A small proximity switch looks straight down at a router's rising slide, and this block holds it at the edge of the motor shelf. The switch is a threaded barrel, M8 x 1, locked by a nut 13 mm across flats, and its height must be adjustable. Its axis stands upright, 10 mm in front of the shelf's seat face and midway between two M3 threads, which are 15 mm apart at mid-height of the 15 mm thick shelf. The seat lies in a recess 26.5 mm wide, whose open side is 11 mm from the axis and whose inner corner is rounded to 4.5 mm. There is no load but the cable's pull and the machine's vibration. We need 40 a year.

With almost no load and only 40 a year, a block sawn from acetal strip is enough. It takes a fine thread cleanly and needs no coating.

The switch screws into an M8 x 1 thread through the full 15 mm height, so turning it sets the gap and the nut locks it. Two 3.4 mm holes run from front to back for the M3 screws, one on each side of the thread.

Those holes set the width. Between thread and hole 1.8 mm of plastic remains, and at 22 mm wide the same 1.8 mm remains outside each hole. The width also leaves 4.5 mm of the recess free, so the block clears the rounded corner and seats flat. It is 20 mm deep, which centres the switch and gives the lock nut a full face to bear on.

The model, in CadQuery:

```python
"""Switch holder."""

import cadquery as cq

BOTH = (-1, 1)
CLEAR = {3: 3.4, 4: 4.5, 5: 5.5, 6: 6.6, 8: 9, 10: 11}
SHELF_T = 15
HOLDER_W = 22
HOLDER_D = 20
HOLDER_SCREW = 7.5


holder = (
    cq.Workplane("XY")
    .box(HOLDER_W, HOLDER_D, SHELF_T, centered=(True, True, False))
    .faces(">Z")
    .workplane(centerOption="CenterOfMass")
    .hole(8)  # M8 x 1 for the home switch
    .faces("<Y")
    .workplane(centerOption="CenterOfMass")
    .pushPoints([(s * HOLDER_SCREW, 0) for s in BOTH])
    .hole(CLEAR[3])
)

result = holder
```
